Between the strut behind a wearer's neck and the carriage of a headset, one knuckle lets the head turn 15 degrees each way about the strut and nod 25 degrees up and 15 down, while both angles are read. From the centre of the strut's top face, where the turn axis stands upright, the sideways nod axis lies 27.3 mm forward and 39.8 mm up, and the carriage's 6 mm tongue is centred on the mid-plane. At each axis the neighbour brings a 10 x 19 x 7 mm ball bearing, 2.5 mm from its face, a 20 x 4 mm encoder at 13.8 mm, and two opposite stop lugs, 5 mm high, from 11.6 to 16.8 mm radius and 70 degrees wide, centred fore and aft of the turn axis, and above and below the nod axis on a line that leans 12 degrees forward at the top when the nod is at zero; a cover with three screws on a 27 mm circle closes the nod encoder. When the headset is taken off, 1 kg hangs 0.25 m from the nod stops; six are made a year.

Two axes at right angles, at an odd offset, would take several set-ups to mill. At six a year I print the piece in PA12 powder and finish only the seats in a jig: the two for the bearings are reamed to 19.02 mm, and the two for the encoders bored to 20.1 mm, as a printed bore can't be trusted to 0.1 mm of play. The program draws them finished, so the print file must have them 0.5 mm smaller.

Each axis gets the same round boss, 34 mm across, with bearing, magnet and encoder in line in one stepped bore. The nod boss stands on the right of the carriage's tongue. A 10 mm web joins the two bosses on that side, clear of the tongue.

The stops are grooves in each boss's face, as long as the lug plus the travel. The hanging headset makes 1 x 9.81 x 0.25 = 2.45 N m, or 86 N on each of two lugs at a radius of 14.2 mm. Over 4.5 x 5.2 mm that is 3.7 MPa, which nylon bears.

Three 1.7 mm pilot holes, 7 mm deep, take the nod cover's tapping screws. The turn encoder's bore is open upward for its leads.

CAD program (FreeCAD, mm):

```python
"""Head knuckle. The origin lies on the turn axis, 102 mm below the strut's top face; X points to the wearer's left, Y backward and Z up."""

import math
import FreeCAD as App
import Part
from FreeCAD import Vector

SHOULDER_Z = 1440
FIT = 0.02
MAGNET_H = 2.5
PIVOT_H, PIVOT_STUB = 18, 6
# the boss, and the two stops of the turning part: their radii, half angle, height and places
HEAD_PIVOT = {"d": 34, "stop_r": (11.6, 16.8), "stop_half": 35, "stop_h": 5, "stop_at": (0, 180)}
PIVOT_OD = 19
PIVOT_B = 7
PIVOT_Z = 2.5
READER_D = 20
VISOR_AT, VISOR_TILT = (-243, 214), 12
NOD_AT = (333, -24)
NOD_COVER_PCD = 27
NECK_AT = (-30, 106)
BOW_RISE = 12
STRUT_Y = 115
SLIDER_TOP = 102
HEAD_TRAVEL = {"strut turn": (-15, 15), "head nod": (-25, 15)}
X, Y, Z = Vector(1, 0, 0), Vector(0, 1, 0), Vector(0, 0, 1)


def polar(r, angle, z=0):
    return Vector(r * math.cos(math.radians(angle)), r * math.sin(math.radians(angle)), z)


def circle_of(pcd, z, count=6, start=30):
    return [polar(pcd / 2, start + 360 * k / count, z) for k in range(count)]


def pos(x, y, z):
    return App.Placement(Vector(x, y, z), App.Rotation())


def frame(origin, x_dir, z_dir):
    return App.Placement(Vector(*origin), App.Rotation(x_dir, z_dir.cross(x_dir), z_dir, "ZXY"))


def chamfered(profile):
    """A turned profile of (r, z) points; a third number breaks that corner."""
    out = []
    for before, p, after in zip([profile[-1], *profile], profile, [*profile[1:], profile[0]]):
        steps = [(q, p[2] / math.dist(p[:2], q[:2])) for q in (before, after)] if len(p) > 2 else [(p, 0)]
        out += [(p[0] + (q[0] - p[0]) * t, p[1] + (q[1] - p[1]) * t) for q, t in steps]
    return out


def sector(r0, r1, a0, a1, lo, hi):
    """Part of a ring."""
    a, b, c, d = [polar(r, angle, lo) for r in (r0, r1) for angle in (a0, a1)]
    middle = (a0 + a1) / 2
    wire = Part.Wire([
        Part.Arc(a, polar(r0, middle, lo), b).toShape(),
        Part.LineSegment(b, d).toShape(),
        Part.Arc(d, polar(r1, middle, lo), c).toShape(),
        Part.LineSegment(c, a).toShape(),
    ])
    return Part.Face(wire).extrude(Vector(0, 0, hi - lo))


def prism(points, lo, hi, at):
    """A prism on a polygon; a third number rounds that corner."""
    corners = [Vector(p[0], p[1], lo) for p in points]
    solid = Part.Face(Part.makePolygon(corners + corners[:1])).extrude(Vector(0, 0, hi - lo))
    for p in points:
        if len(p) > 2:
            middle = Vector(p[0], p[1], (lo + hi) / 2)
            solid = solid.makeFillet(p[2], [e for e in solid.Edges if e.CenterOfMass.distanceToPoint(middle) < 1e-4])
    return solid.transformed(at.toMatrix())


def turned(profile):
    points = [Vector(r, 0, z) for r, z in chamfered(profile)]
    return Part.Face(Part.makePolygon(points + points[:1])).revolve(Vector(0, 0, 0), Z, 360)


SIDE = frame((0, 0, 0), Y, X)
MAGNET_Z = PIVOT_Z + PIVOT_B + 1
READER_Z = MAGNET_Z + MAGNET_H + 0.8
PIVOT_SEAT = PIVOT_OD + FIT  # reamed; the bearing is glued in


def pivot_boss(at, pivot):
    boss = turned([(0, 0.5), (pivot["d"] / 2, 0.5), (pivot["d"] / 2, PIVOT_H, 1.2), (0, PIVOT_H)])
    return boss.transformed(at.toMatrix())


def pivot_seat(at, pivot, swing, beyond=0):
    """Seats for bearings and encoder, and the two grooves whose ends stop the turning part."""
    rim, reader = PIVOT_OD / 2 - 1, READER_D / 2 + 0.05
    cuts = [turned([(0, 0.5), (rim, 0.5), (rim, PIVOT_Z), (PIVOT_SEAT / 2, PIVOT_Z), (PIVOT_SEAT / 2, READER_Z, 0.3), (reader, READER_Z), (reader, PIVOT_H + beyond), (0, PIVOT_H + beyond)])]
    for angle in pivot["stop_at"]:
        cuts.append(sector(pivot["stop_r"][0] - 0.3, pivot["stop_r"][1] + 0.5, angle + swing[0] - pivot["stop_half"], angle + swing[1] + pivot["stop_half"], 0.5, pivot["stop_h"] + 0.4))
    return [c.transformed(at.toMatrix()) for c in cuts]


BACK = pos(0, 0, SHOULDER_Z)
STRUT = pos(0, STRUT_Y - NECK_AT[0], BOW_RISE)  # about the neck's pitch axis
TURN_PIVOT = frame((0, 0, SLIDER_TOP), Y, Z)
NOD_PIVOT = frame((-PIVOT_STUB / 2, 0, 0), Z, -X)
NECK, HEADSET = BACK * pos(0, *NECK_AT), BACK * App.Placement(Vector(0, *VISOR_AT), App.Rotation(X, VISOR_TILT))
NOD = HEADSET * pos(0, *NOD_AT)
NOD_SCREWS = circle_of(NOD_COVER_PCD, PIVOT_H - 7, 3, 30)

nod = (NECK * STRUT).inverse() * NOD
y, z = nod.Base.y, nod.Base.z
nod_pivot = nod * NOD_PIVOT

knuckle = pivot_boss(TURN_PIVOT, HEAD_PIVOT).multiFuse([
    pivot_boss(nod_pivot, HEAD_PIVOT),
    prism([(y - 6, z - 12), (-12, SLIDER_TOP + 6), (6, SLIDER_TOP + 6, 2), (6, SLIDER_TOP + PIVOT_H + 2, 6), (y + 12, z + 8)], -PIVOT_H - 1, -9, SIDE),
]).removeSplitter()

cuts = pivot_seat(TURN_PIVOT, HEAD_PIVOT, HEAD_TRAVEL["strut turn"], beyond=30)
cuts += pivot_seat(nod_pivot, HEAD_PIVOT, [-a for a in HEAD_TRAVEL["head nod"][::-1]])
for spot in NOD_SCREWS:
    cuts.append(Part.makeCylinder(1.7 / 2, 7, spot).transformed(nod_pivot.toMatrix()))
for c in cuts:
    knuckle = knuckle.cut(c)

result = knuckle.removeSplitter()
Part.show(result)
```
